At the end of a robot elbow's travel a round buffer meets the upper arm, and this part carries the buffer. It sits on a flat seat of the cast aluminium elbow housing, which yields at 85 MPa. Along one side of the seat runs a shoulder, 40 mm wide and 6 mm high. The buffer is 40 mm across, with an M8 stud 12 mm long. Its centre is 39 mm above the seat, its foot lies 40 mm from the shoulder, and a blow of up to 10 kN pushes it straight toward that shoulder. A fitter must be able to change it from outside. Yearly need: 400.

The blow should go into the shoulder and not into screws. A 40 mm square bar fills the distance from buffer to shoulder exactly, and 10 kN over 40 × 6 mm presses 42 MPa, half of what the housing bears. So a piece of C45 bar, sawn 60 mm long and faced on its seat, needs no shaping.

The buffer pushes well above the shoulder and tips the block about the edge there. Two M8 screws run through its length, 12 mm from the struck side and 28 mm from that edge. They see 10 × 36 / 28 = 12.9 kN together, about 6.4 each, well under their preload.

They stand 22 mm apart, which leaves 2.5 mm of steel between each screw hole and the buffer's thread. Their heads are on the outer end, where a key reaches them.

The part in CadQuery (millimetres):

```python
"""Stop dog of the elbow joint, J3. Its seat lies at z = -113, and up from the seat is toward -z; the buffer stands on the side y = 0, and the side y = 40 bears on the shoulder."""

import math
import cadquery as cq

PITCH = {3: 0.5, 4: 0.7, 5: 0.8, 6: 1, 8: 1.25, 10: 1.5, 12: 1.75}
CLEARANCE = {3: 3.4, 4: 4.5, 5: 5.5, 6: 6.6, 8: 9, 10: 11, 12: 13.5}


def grid(xs, ys):
    return tuple((x, y) for x in xs for y in ys)


class Bolts:
    """Cap screws along z at the spots: their thread starts at the level "face", and their heads bear "grip" further on, toward "way"."""

    def __init__(self, d, length, spots, face, grip, way=1, through=0):
        self.d = d
        self.length = length
        self.spots = spots
        self.face = face
        self.grip = grip
        self.way = way
        self.through = through  # thickness of a wall that is tapped right through

    @property
    def head(self):
        return self.face + self.way * self.grip

    @property
    def depth(self):
        return self.through or self.length - self.grip + math.ceil(1.5 * PITCH[self.d])

    @property
    def drilled(self):
        return self.through or self.depth + 2 * PITCH[self.d]


class Buffer:
    """Catalogue sizes of a round polyurethane buffer, 90 Shore A, on a steel plate with a stud."""

    def __init__(self, d, height, stud, grams):
        self.d = d
        self.height = height
        self.stud = stud
        self.grams = grams


J3_BUFFER = Buffer(40, 40, Bolts(8, 12, ((0, 0),), 0, 0), 80)
DOG_SIZE = 40
DOG_LENGTH = 60
DOG_SEAT = -113
DOG_BUFFER_AT = -152
DOG_BUFFER_SEAT = cq.Workplane("XZ", origin=(0, 0, DOG_BUFFER_AT))
DOG_BOLTS = Bolts(8, 80, grid((-11, 11), (12,)), DOG_SEAT, DOG_LENGTH, -1)

stud = J3_BUFFER.stud

result = (
    cq.Workplane("XY", origin=(0, 0, DOG_BOLTS.head))
    .box(DOG_SIZE, DOG_SIZE, DOG_LENGTH, centered=(True, False, False))
    .pushPoints(DOG_BOLTS.spots)
    .circle(CLEARANCE[DOG_BOLTS.d] / 2)
    .cutBlind(DOG_BOLTS.grip)
    .copyWorkplane(DOG_BUFFER_SEAT)
    .pushPoints(stud.spots)
    .circle(stud.d / 2)
    .cutBlind(-stud.depth)
    .pushPoints(stud.spots)
    .circle((stud.d - PITCH[stud.d]) / 2)
    .cutBlind(-stud.drilled)
)
```
